- Front skin of a splash-proof desk instrument: it covers four switches and frames the display.
- It lies in a recess 0.25 mm deep and 113.4 mm wide, from y = 49.8 to 191.2 mm, whose lower edge bows out a further 9 mm. Datum: the case's centre line and front edge.
- Openings in the case under it: three round, 15.4 mm, at (−20, 83.5), (0, 92) and (20, 83.5); one rounded oblong, 21.4 × 18.9 mm, at (0, 73).
- Switch tops stand flush with the case's face, in the middle of each opening. They travel 0.25 mm and must never be held down at rest.
- Display opening 70 × 51 mm, centred at (0, 137); a clear pane behind it is glued to this part.
- A finger presses with up to 5 N. Spills must not get past the keys.
- 8,000 a year.

Spills rule out separate keys, so this is one film with no opening except the display's, which the pane closes. Polyester bends many times without cracking. At 0.254 mm it fills the recess, and its 0.05 mm of adhesive leaves it that much proud.

Each key is a pillow embossed 0.5 mm high. The switch top stands 0.25 mm above the recess floor, so with the adhesive under the film the pillow's underside clears it by 0.3 mm. A flat film would hold the switch down by 0.2 mm of its 0.25 mm travel.

The small keys are 13 mm round, the large one 19 × 16.5 mm. Each leaves 1.2 mm of free film round it inside the case's opening, so the pillow can dish without rubbing on the edge. The pillows' sides slope by 25°, which lets the warm film form and release.

The film is formed first, then backed with adhesive 0.05 mm thick, left out over the case's four key openings, and cut with a steel-rule die: 113 mm wide, 0.2 mm smaller than the recess all round.

CAD program (CadQuery, mm):

```python
"""Overlay. One closed film; each key is a pillow embossed in it, over a switch."""

from math import radians, tan
import cadquery as cq

OVERLAY_W, OVERLAY_TOP, OVERLAY_LOW, OVERLAY_SAG, OVERLAY_T = 113, 191, 50, 9, 0.254  # 10 mil film
WINDOW_W, WINDOW_H, WINDOW_Y = 70, 51, 137
SMALL_KEY, LARGE_KEY = (13, 13), (19, 16.5)
KEYS = [((-20, 83.5), SMALL_KEY), ((0, 92), SMALL_KEY), ((20, 83.5), SMALL_KEY), ((0, 73), LARGE_KEY)]
KEY_PROUD, KEY_DRAFT = 0.5, 25  # the pillow stands clear of its switch, so that a tall one isn't held shut


def key_outlines(z=0, grow=0):
    keys = cq.Workplane("XY", origin=(0, 0, z))
    for place, (width, height) in KEYS:
        keys = keys.moveTo(*place)
        if width == height:
            keys = keys.circle(width / 2 + grow)
        else:
            keys = keys.slot2D(width + 2 * grow, height + 2 * grow)
    return keys


x = OVERLAY_W / 2
film = (
    cq.Workplane("XY")
    .moveTo(-x, OVERLAY_LOW)
    .lineTo(-x, OVERLAY_TOP)
    .lineTo(x, OVERLAY_TOP)
    .lineTo(x, OVERLAY_LOW)
    .threePointArc((0, OVERLAY_LOW - OVERLAY_SAG), (-x, OVERLAY_LOW))
    .close()
    .extrude(OVERLAY_T)
    .edges("|Z")
    .fillet(1)
)
window = (
    cq.Workplane("XY", origin=(0, WINDOW_Y, 0))
    .rect(WINDOW_W, WINDOW_H)
    .extrude(OVERLAY_T)
    .edges("|Z")
    .fillet(0.5)
)

pillows = key_outlines(OVERLAY_T, OVERLAY_T * tan(radians(45 - KEY_DRAFT / 2))).extrude(KEY_PROUD, taper=KEY_DRAFT)
hollows = key_outlines().extrude(KEY_PROUD, taper=KEY_DRAFT)

result = film.cut(window).union(pillows).cut(hollows)
```
